A plug feeds the solenoid of a hydraulic valve. This part holds the contacts on the solenoid's case, over a coil that can run 100 K above room temperature. Positions count from its centre.

- Take an EN 175301-803 form A plug with M3 centre screw; IP65, 24 V.
- Hold three brass blades, 6.3 x 0.8 x 16.5 mm, 9 mm out. They stand 9.5 mm above the plug face, the earth blade 10.5 mm. Their 1.2 mm eyes lie 11.25 and 14.5 mm from the tip; leads are soldered to the second.
- Clear the lead hole, 3 mm off centre, and opposite, under the earth blade, a screw 3.5 mm high.
- Fit four M3 threads on a 20 mm square.
- Squeeze a 32 mm square gasket, with 5.6 mm holes at the threads, from 1.5 to 1.25 mm.
- Offer a shipping cap a 28 mm square, 2 mm high.
- 3,000 a year.

The base has to insulate three live or earthed blades and stay stiff over a hot coil. I mould it over the blades in flame-retardant PA6-GF30. The 2.5 mm face wall fills each blade's first eye, so pulling the plug cannot draw the blade out. The second eye stays open in the wiring room below.

That room opens downwards with 1° draft, so the mould needs no slides. The centre boss takes a 6 mm long M3 brass insert. It ends 3 mm above the underside, because the lead hole lies partly beneath it.

Four collars, 5.6 mm wide and 1.25 mm high, pass through the gasket and bear on the case. They set the squeeze however hard the screws are tightened. The M3 heads sit in wells 7.5 mm deep, 4.5 mm below the face, clear of the plug.

The body is 31.5 mm square, just inside the gasket's edge, and steps in to 28 mm for the shipping cap.

The part in OpenSCAD (millimetres):

```openscad
// Connector base.

$fn = 96;

MOULD_DRAFT = 1;
GASKET_T = 1.5;
GASKET_SQUEEZE = 0.25;
BASE_W = 31.5;
BASE_H = 9;
BASE_R = 4;
STEP_W = 28;
STEP_R = 2.5;
FACE_H = 11;
BASE_WALL = 2.5;
INSERT_D = 4;
INSERT_L = 6;
BASE_PITCH = 20;
BASE_CLEAR = 3.4;
BASE_FLOOR = 3.5;
// radii below and above
CORNER_BOSS = [4.5, 4.7];
CENTRE_BOSS = [3.8, 4];
SCREW_WELL = [2.9, 3.05];
BLADE_W = 6.3;
BLADE_T = 0.8;
BLADE_OUT = 9.5;
BLADE_IN = 7;
BLADE_PITCH = 18;
BLADE_R = 1;
EYE_D = 1.2;
EYES = [-1.75, -5];
EARTH_LEAD = 1;
BLADES = [[180, 0], [0, 0], [90, EARTH_LEAD]];  // 1, 2, earth: angle, ahead
COLLAR_D = 5.6;
COLLAR_H = GASKET_T - GASKET_SQUEEZE;
eps = 0.01;

module rounded_rectangle(w, h, r) {
    offset(r = r) square([w - 2 * r, h - 2 * r], center = true);
}

module at_corners(pitch) {
    for (x = [-pitch / 2, pitch / 2], y = [-pitch / 2, pitch / 2])
        translate([x, y, 0]) children();
}

module blade() {
    linear_extrude(BLADE_T, center = true)
        difference() {
            translate([0, (BLADE_OUT - BLADE_IN) / 2])
                rounded_rectangle(BLADE_W, BLADE_OUT + BLADE_IN, BLADE_R);
            for (y = EYES)  // one keys it in the base, one takes the lead
                translate([0, y]) circle(d = EYE_D);
        }
}

// The wiring room under the connector base, between its five bosses.
module base_hollow() {
    width = STEP_W - BASE_WALL;
    height = FACE_H - BASE_WALL;
    difference() {
        translate([0, 0, -eps])
            linear_extrude(height + eps, scale = 1 - 2 * height * tan(MOULD_DRAFT) / width)
                square(width, center = true);
        at_corners(BASE_PITCH)
            translate([0, 0, -2 * eps])
                cylinder(h = FACE_H + 2 * eps, r1 = CORNER_BOSS[0], r2 = CORNER_BOSS[1]);
        translate([0, 0, FACE_H - INSERT_L - 2])
            cylinder(h = INSERT_L + 2, r1 = CENTRE_BOSS[0], r2 = CENTRE_BOSS[1]);
    }
}

module base_body() {
    hull()
        at_corners(BASE_W - 2 * BASE_R)
            cylinder(h = BASE_H, r1 = BASE_R, r2 = BASE_R - BASE_H * tan(MOULD_DRAFT));
    linear_extrude(FACE_H)
        rounded_rectangle(STEP_W, STEP_W, STEP_R);
}

module base() {
    difference() {
        union() {
            difference() {
                base_body();
                base_hollow();
            }
            at_corners(BASE_PITCH)
                translate([0, 0, -COLLAR_H])
                    cylinder(h = COLLAR_H + eps, d = COLLAR_D);
        }
        translate([0, 0, FACE_H - INSERT_L - 1])
            cylinder(h = INSERT_L + 1 + eps, d = INSERT_D);
        at_corners(BASE_PITCH) {
            translate([0, 0, -COLLAR_H - 1])
                cylinder(h = FACE_H + COLLAR_H + 2, d = BASE_CLEAR);
            translate([0, 0, BASE_FLOOR])
                cylinder(h = FACE_H - BASE_FLOOR + eps, r1 = SCREW_WELL[0], r2 = SCREW_WELL[1]);
        }
        for (b = BLADES)
            rotate([0, 0, b[0]])
                translate([0, BLADE_PITCH / 2, FACE_H + b[1]])
                    rotate([90, 0, 0])
                        blade();
    }
}

base();
```
